- Guides a mini pump's barrel on its inner tube, ends the stroke and locks the pump shut.
- Datum: the barrel's mouth, positive out of the barrel.
- Barrel: aluminium tube 22 x 1.4 mm, joined for good. At full stroke the piston stops on the bush at -5 mm.
- Inner tube: 10 mm, aluminium, slides 140 mm. Outside air must get past it into the barrel.
- Closed, a rubber bumper meets the bush at 6.8 mm. A 15 mm boss fills the middle from 8.5 to 24 mm; a solid step follows at 24.3 mm. Round it, a ring-shaped room 17.2 to 20.4 mm across runs to 29.1 mm.
- Grip around it: 20.4 mm bore at the lock, widening to 20.7 mm at 2.8 mm and 22.5 mm at the barrel's mouth; two opposite ledges, 18.2 mm between them, each with a locking edge at 21 mm and a stop beside it, whose flat face lies 7.25 mm off the axis. Lock behind them, free after a quarter turn, and slip past them at any angle while pumping.
- 200 N along the axis; 100,000 a year.

It slides on an aluminium tube, so I use acetal. The guide bore is 10.2 mm and 7.3 mm long. Two grooves beside the tube, 1.6 mm wide and 2 mm deep, let the air in.

The lock lies well beyond the barrel, so a nose 17.8 mm across reaches 24 mm forward. Its 15.3 mm bore swallows the boss and leaves a wall of about 1.2 mm. Two lugs, 20 mm across and 3 mm thick, sit behind the ledges at 21 mm. Each carries a pointed prow into the ring-shaped room, which steers it past a ledge instead of hitting it.

The spigot fills the barrel's last 5 mm. Eight flats slope to 0.8 mm deep towards the mouth. The tube is crimped onto them and can then neither pull off nor turn.

The bush is moulded between two cores that meet at the start of the guide bore.

The model, in CadQuery:

```python
"""Guide bush."""

import math

import cadquery as cq

DRAFT = 0.6
BARREL_L = 159
BORE = 19.2
CRIMP_L = 0.5
CRIMP_SLOPE = 3.8
CRIMP_DEPTH = 0.8
BUSH_SPIGOT, BUSH_FLANGE, GUIDE_D, GUIDE_L = 5, 20.6, 10.2, 6.8
NOSE_D, NOSE_BORE, NOSE_L = 17.8, 15.3, 24
LUG_R, LUG_T, LUG_W, LUG_PROW = 10, 3, 11, 4.8
WINDOW_W = 14.5


def turned(*outline):
    """Revolves an outline of (place, diameter) points about the X axis."""
    return (
        cq.Workplane("XY")
        .polyline([(x, d / 2) for x, d in outline])
        .close()
        .revolve(360, (0, 0, 0), (1, 0, 0))
    )


def crimped(d):
    """A round of diameter d that eight jaws have closed in at the barrel's mouth."""
    corners = 1 / math.cos(math.pi / 8)  # diameter over corners for one over flats
    wide, narrow = (d + 0.1) * corners, (d - 2 * CRIMP_DEPTH) * corners
    form = (
        cq.Workplane("YZ", origin=(-BARREL_L, 0, 0))
        .polygon(8, wide)
        .workplane(offset=BARREL_L - CRIMP_L - CRIMP_SLOPE)
        .polygon(8, wide)
        .workplane(offset=CRIMP_SLOPE)
        .polygon(8, narrow)
        .workplane(offset=CRIMP_L)
        .polygon(8, narrow)
        .loft(ruled=True)
        .rotate((0, 0, 0), (1, 0, 0), 22.5)
    )
    return form.intersect(turned((-BARREL_L, 0), (-BARREL_L, d), (0, d), (0, 0)))


def bush_room():
    """The guide bore with two grooves that let the air in, and the hollows at its ends."""
    room = turned(
        (-BUSH_SPIGOT, 0), (-BUSH_SPIGOT, 13.2), (-0.5, 13), (-0.5, GUIDE_D), (GUIDE_L, GUIDE_D),
        (GUIDE_L, NOSE_BORE), (NOSE_L, NOSE_BORE + 0.3), (NOSE_L, 0),
    )
    grooves = (
        cq.Workplane("YZ", origin=(-0.5, 0, 0))
        .slot2D(14.2, 1.6)
        .extrude(GUIDE_L + 0.5, taper=-DRAFT)
    )
    return room.union(grooves)


left, right = -WINDOW_W / 2, LUG_W - WINDOW_W / 2

# Lock lugs; their prows steer them past the grip's ledges
lug = (
    cq.Workplane("XY")
    .polyline([
        (NOSE_L - LUG_T, left), (NOSE_L, left), (NOSE_L + LUG_PROW, -2.3),
        (NOSE_L, right), (NOSE_L - LUG_T, right),
    ])
    .close()
    .extrude(LUG_R + 1)
)
lugs = lug.union(lug.rotate((0, 0, 0), (1, 0, 0), 180)).intersect(
    turned(
        (0, NOSE_BORE + 1), (0, 2 * LUG_R), (NOSE_L + LUG_PROW - 0.3, 2 * LUG_R),
        (NOSE_L + LUG_PROW - 0.3, NOSE_D), (NOSE_L, NOSE_D - 0.2), (NOSE_L, NOSE_BORE + 1),
    )
)

# Flange and nose, and a spigot with eight flats for the barrel's crimp
bush = turned(
    (0, 0), (0, BUSH_FLANGE), (1.2, BUSH_FLANGE), (2, NOSE_D), (NOSE_L, NOSE_D), (NOSE_L, 0)
)
spigot = crimped(BORE).intersect(
    turned(
        (-BUSH_SPIGOT, 0), (-BUSH_SPIGOT, BORE - 0.7), (0.3 - BUSH_SPIGOT, BORE - 0.1),
        (0, BORE - 0.1), (0, 0),
    )
)

result = bush.union(lugs).union(spigot).cut(bush_room())
```
